Mounted on a servo motor's shaft, this gear drives the swing of a heavy robot; 100 are needed a year. The shaft is 42 mm in diameter with a 12 x 8 mm key sunk 5 mm, and ends 110 mm from the motor's flange face in an M12 thread; a collar fills the first 7 mm. The end washer is 49 mm across and 5 mm thick, under a 12 mm screw head. The driven gear has 98 teeth of module 3 and a 20° pressure angle. Its axis lies 183 mm away, and its teeth run from 97 to 127 mm from the flange face. Room round the shaft is 90 mm across. The motor gives 48 N m, 119 N m at peak, at up to 3000 rpm. Both gears run in grease. Our shop cannot finish teeth after a quench.

The centre distance fixes the count: 2 x 183 / 3 - 98 = 24 teeth, 72 mm on the pitch circle and 78 mm over the tips. At peak the teeth carry 119 / 0.036 = 3.3 kN.

The mating teeth reach 17 mm past the shaft's end, so the pinion does too. A recess 50 mm wide and 17.5 mm deep in its end takes washer and screw head, 17 mm together. It leaves 7 mm of steel under the tooth roots. The teeth are 32 mm wide, 1 mm over the other gear at each side.

A hub 62 mm across runs back to the shaft's collar, for the full length of the key. It is smaller than the 64.5 mm root circle, so the hob runs out freely.

The recess's floor lies 103.5 mm from the collar and the shaft's end 103 mm, so the washer seats on the pinion and the screw clamps it against the collar. A recess 18 mm deep would bring the floor flush with the shaft's end; the washer could then seat on the shaft and leave the pinion loose endwise.

The material is 42CrMo4 bar, tempered before cutting. It is turned and broached, the bore is ground, and the teeth are hobbed last from that bore. Nitriding then hardens the flanks without a quench.

The model, in build123d:

```python
"""Swing pinion. Z = 0 is its toothed end, 128 mm from the motor's flange face, and Z runs towards the motor."""

import math
from collections import namedtuple
from build123d import *

PITCHES = {4: 0.7, 5: 0.8, 6: 1, 8: 1.25, 10: 1.5, 12: 1.75, 16: 2, 20: 2.5}
TAP_DRILLS = {4: 3.3, 5: 4.2, 6: 5, 8: 6.8, 10: 8.5, 12: 10.2, 16: 14, 20: 17.5}
CLEARANCES = {4: 4.5, 5: 5.5, 6: 6.6, 8: 9, 10: 11, 12: 13.5, 16: 17.5, 20: 22}
COUNTERBORES = {4: 8, 6: 11, 8: 15, 10: 18, 12: 20, 16: 26}
Drilling = namedtuple("Drilling", "at way d depth tap thread flat ream countersink", defaults=(0, 0, False, False, 0))
Key = namedtuple("Key", "w h length depth")  # DIN 6885, with its depth in the shaft
Gear = namedtuple("Gear", "module teeth start end")
Motor = namedtuple("Motor", "square flange body corner stator brake_d brake encoder_d length pilot shaft_d shaft key cord end")


def polar(r, angle):
    return r * math.cos(math.radians(angle)), r * math.sin(math.radians(angle))


def corners(w, h, x=0, y=0):
    return [(x + i * w / 2, y + j * h / 2) for i, j in ((1, 1), (-1, 1), (-1, -1), (1, -1))]


def level(z, x=0, y=0, up=1):
    """A plane square to Z that looks up or down."""
    return Plane((x, y, z), (1, 0, 0), (0, 0, up))


def drilled(plane, points, d, depth, **kind):
    return [Drilling(plane.from_local_coords((x, y, 0)), -plane.z_dir, d, depth, **kind) for x, y in points]


def tapped(plane, points, size, thread, through=False, **kind):
    return drilled(plane, points, TAP_DRILLS[size], thread + (0 if through else math.ceil(3 * PITCHES[size])), tap=size, thread=thread, **kind)


class Bolts(namedtuple("Bolts", "size length grip points")):
    """A pattern of socket cap screws. grip: from under the head to the tapped face."""

    def clear(self, plane, depth, sink=0):
        return drilled(plane, self.points, CLEARANCES[self.size], depth) + (drilled(plane, self.points, COUNTERBORES[self.size], sink, flat=True) if sink else [])

    def tap(self, plane, through=0):
        return tapped(plane, self.points, self.size, through or self.length - self.grip + math.ceil(2 * PITCHES[self.size]), bool(through))

    def at(self, place):
        return [place * Pos(x, y) for x, y in self.points]


PINION_REACH, PINION_RECESS = 18, 17.5  # past the shaft's end, and the recess's depth: its floor stands 0.5 past the shaft, so that the washer clamps the pinion
SWING_PINION = Gear(3, 24, 0, 32)
MAIN_MOTOR = Motor(220, 20, 200, 104, 190, 176, 245, 120, 295, 200, 42, 110, Key(12, 8, 90, 5), 3, Bolts(12, 30, 5, [(0, 0)]))
SHAFT_COLLAR = 7


def outline(points, plane=Plane.XY):
    """A polygon; a third number rounds that corner."""
    spots, edges = [Vector(*p[:2]) for p in points], []
    for k, p in enumerate(points):
        a, b = (spots[k - 1] - spots[k]).normalized(), (spots[(k + 1) % len(spots)] - spots[k]).normalized()
        r, half = p[2] if len(p) > 2 else 0, math.radians(a.get_angle(b)) / 2
        edges.append([spots[k] + a * (r / math.tan(half)), spots[k] + (a + b).normalized() * (r / math.sin(half) - r), spots[k] + b * (r / math.tan(half)), r])
    lines = [e for now, then in zip(edges, edges[1:] + edges[:1]) for e in ([Edge.make_three_point_arc(*now[:3])] if now[3] else []) + [Edge.make_line(now[2], then[0])]]
    return plane * Face(Wire(lines))


def prism(points, plane, start, end, mode=Mode.ADD, taper=0):
    face = outline(points, plane.offset(start))
    extrude(face, abs(end - start), dir=plane.z_dir * math.copysign(1, end - start), taper=taper, mode=mode)


def lathe(profile, plane=Plane.XY, mode=Mode.ADD):
    """Revolves a profile of (radius, height) about the plane's normal."""
    revolve(outline(profile, Plane(plane.origin, plane.x_dir, -plane.y_dir)), Axis(plane.origin, plane.z_dir), mode=mode)


def broken(profile, size=0.5):
    """A turned profile with its square outside corners chamfered."""
    area = sum(a[0] * b[1] - a[1] * b[0] for a, b in zip(profile, profile[1:] + profile[:1]))
    points = []
    for k, p in enumerate(profile):
        a, b = Vector(*profile[k - 1]) - Vector(*p), Vector(*profile[(k + 1) % len(profile)]) - Vector(*p)
        if p[0] > 0 and b.cross(a).Z * area > 0 and abs(a.get_angle(b) - 90) < 1 and min(a.length, b.length) > 2 * size:
            points += [tuple(Vector(*p) + v.normalized() * size)[:2] for v in (a, b)]
        else:
            points.append(p)
    return points


def steps(*rows):
    """The corners of one side of a turned profile, from rows of (diameter, from, to)."""
    return [(d / 2, z) for d, start, end in rows for z in (start, end)]


def involute(gear, backlash):
    """Points (radius, half angle) up one flank, 20 degrees."""
    pitch = gear.module * gear.teeth / 2
    base, root, tip = pitch * math.cos(math.radians(20)), pitch - 1.25 * gear.module, pitch + gear.module
    roll = lambda r: math.sqrt(max((r / base) ** 2 - 1, 0)) - math.acos(min(base / r, 1))
    half = (math.pi * gear.module / 2 - backlash) / (2 * pitch) + roll(pitch)
    return [(r, math.degrees(half - roll(r))) for r in (root, max(base, root + 0.3 * gear.module), pitch, tip)]


BACKLASH = 0.1


def teeth(gear):
    """Cuts spur teeth into the blank, the first on +X."""
    root, foot, pitch, tip = involute(gear, BACKLASH)
    edges = []
    for k in range(gear.teeth):
        at = lambda p, side, n=k: Vector(*polar(p[0], 360 * n / gear.teeth + side * p[1]), gear.start)
        edges += [Edge.make_line(at(root, -1), at(foot, -1)), Edge.make_three_point_arc(at(foot, -1), at(pitch, -1), at(tip, -1)), Edge.make_line(at(tip, -1), at(tip, 1)),
                  Edge.make_three_point_arc(at(tip, 1), at(pitch, 1), at(foot, 1)), Edge.make_line(at(foot, 1), at(root, 1)), Edge.make_line(at(root, 1), at(root, -1, k + 1))]
    extrude(Face(Wire.make_circle(tip[0] + 5, level(gear.start)), [Wire(edges)]), gear.end - gear.start, dir=(0, 0, 1), mode=Mode.SUBTRACT)


def tip_d(gear):
    return gear.module * (gear.teeth + 2)


def keyway_top(key, d):
    return d / 2 + key.h - key.depth + 0.3


def hub_keyway(key, d, start, end):
    prism(corners(keyway_top(key, d), key.w, keyway_top(key, d) / 2), Plane.XY, start, end, Mode.SUBTRACT)


SWING_PINION_L = PINION_REACH + MAIN_MOTOR.shaft - SHAFT_COLLAR
SWING_PINION_PROFILE = broken(steps((tip_d(SWING_PINION), 0, SWING_PINION.end), (62, SWING_PINION.end, SWING_PINION_L), (MAIN_MOTOR.shaft_d, SWING_PINION_L, PINION_RECESS), (MAIN_MOTOR.shaft_d + 8, PINION_RECESS, 0)))

with BuildPart() as part:
    lathe(SWING_PINION_PROFILE)
    teeth(SWING_PINION)
    hub_keyway(MAIN_MOTOR.key, MAIN_MOTOR.shaft_d, 0, SWING_PINION_L)

result = part.part
```
